A robot pedestal has an upright drum, 850 mm outside, welded to a floor flange 1,150 mm across and 25 mm thick. Twelve floor anchors on a 1,040 mm circle hold it down, and a stiffener is wanted midway between each two, 480 a year in all. When the robot brakes hard, each anchor pulls with up to 3.2 kN, 95 mm outside the drum; a weld bead runs round the corner between drum and flange.

The anchors try to bend the flange down round the drum's foot. An upright triangular plate carries that moment into the drum's wall: 3.2 kN x 95 mm = 304 N m.

I cut it from 12 mm S235 by laser, since it needs only a flat outline and welds to both neighbours. It is 175 mm high at the drum, less a 10 mm corner cut off to pass the weld bead. The remaining 165 mm give 12 x 165² / 6 = 54,450 mm³, so the stress is about 6 MPa.

The foot is 116 mm long. That takes it 21 mm past the anchor circle and leaves some flange outside it for the end weld. The outer end is 25 mm high and the top 20 mm wide, so neither runs out to a thin point that would burn away in welding. The sloping edge between them drops metal that carries little.

The model, in CadQuery:

```python
"""Gusset, drawn lying flat: X runs outward from the drum, Y up from the flange."""

import cadquery as cq

GUSSET, GUSSET_REACH, GUSSET_HEIGHT = 12, 116, 175

gusset = (
    cq.Workplane("XY")
    .polyline([
        (10, 0),
        (GUSSET_REACH, 0),
        (GUSSET_REACH, 25),
        (20, GUSSET_HEIGHT),
        (0, GUSSET_HEIGHT),
        (0, 10),
    ])
    .close()
    .extrude(GUSSET)
)

result = gusset
```
